A chain pulls a carriage to and fro. At the far end it runs round an idler sprocket, and this bracket holds the idler's bolt under a steel cross bar.

- Datum: the line of two M8 threads in the bar's underside, 36 mm apart. The bar reaches 10 mm to each side of that line.
- The idler turns on an upright M16 bolt, 44.4 mm behind the line and midway between the threads.
- The chain's middle plane lies 34 mm under the bar, and it pulls backward, away from the bar.
- If the carriage runs into its buffer at full speed, the pull reaches about 12 kN. The bracket must not yield.
- Dry, floury cabinet, out of reach of the dough.
- 60 a year.

The rare crash sizes this piece. The chain pulls 34 mm under the bar, and in a 10 mm plate that is 29 mm from mid-thickness: 12,000 x 29 = 348 N·m. The plate has to carry this where it leaves the bar's edge. At 70 mm wide the section modulus is 70 x 10² / 6 = 1,167 mm³, so it bends by 298 MPa, and the direct pull adds 17.

That is too much for S235 and just within S355, so the bracket is S355. A thicker plate of the weaker steel would do too, but it takes room from the sprocket underneath.

The two M8 screws are pressed as hard. The pull tips the plate about the bar's rear edge, only 10 mm from their line, so together they hold 12,000 x 34 / 10 = 40.8 kN, or 20.4 each. A screw of class 8.8 has a proof load of 21.2 kN, which leaves too little for the 12 kN that also drags the plate backward. With 6 kN of shear, each screw's load counts as √(20.4² + 3 × 6²) = 22.9 kN. So both are of class 10.9, with 30.4 kN.

It is a flat plate, 70 x 82 mm, laser-cut with all three holes: two of 9 for the M8 screws and one of 17.5 for the idler's bolt. The rear corners have a radius of 25, where the plate carries nothing. Blackening is enough in a dry cabinet.

The model, in CadQuery:

```python
"""Idler bracket."""

import cadquery as cq

CLEAR = {3: 3.4, 4: 4.5, 5: 5.5, 6: 6.6, 8: 9, 10: 11, 12: 13.5, 16: 17.5}
SIDES = (-1, 1)
STROKE = (-320, 290)
OVERRUN = 50
REACH = (STROKE[0] - OVERRUN, STROKE[1] + OVERRUN)
BUFFER = (40, 33)
GUIDE_BAR = (20, 60)
GUIDE_FRONT = 10
ANCHOR = (20, 100, 48)
CARRIAGE_V = GUIDE_FRONT + GUIDE_BAR[0] + BUFFER[1] + REACH[1] + ANCHOR[1] / 2
GUIDE_REAR = CARRIAGE_V + ANCHOR[1] / 2 - REACH[0] + BUFFER[1]
DUPLEX = (15.875, 10.16, 14.7, 9, (-8.3, 8.3))
REACH_TEETH = 25
REACH_LINKS = 128
DRIVE_V = 882
IDLER_V = DRIVE_V - (REACH_LINKS - REACH_TEETH) / 2 * DUPLEX[0]
IDLER_BRACKET = (70, 80, 10)
IDLER_BOLT = 18

GUIDE_VS = (GUIDE_FRONT + GUIDE_BAR[0] / 2, GUIDE_REAR + GUIDE_BAR[0] / 2)


def make_idler_bracket():
    """y runs backward from 20 mm ahead of the M8 screws' line. z = 0 is the underside; the top, at z = 10, meets the bar."""
    w, length, t = IDLER_BRACKET
    return (
        cq.Workplane("XY", origin=(0, GUIDE_FRONT - 2, 0))
        .box(w, length + 2, t, centered=(True, False, False))
        .edges("|Z and <Y").fillet(5)
        .edges("|Z and >Y").fillet(25)
        .faces(">Z").workplane(origin=(0, 0, 0))
        .pushPoints([(s * IDLER_BOLT, GUIDE_VS[0]) for s in SIDES])
        .hole(CLEAR[8])  # for screws of class 10.9
        .faces(">Z").workplane(origin=(0, 0, 0))
        .pushPoints([(0, IDLER_V)])
        .hole(CLEAR[16])
    )


result = make_idler_bracket()
```
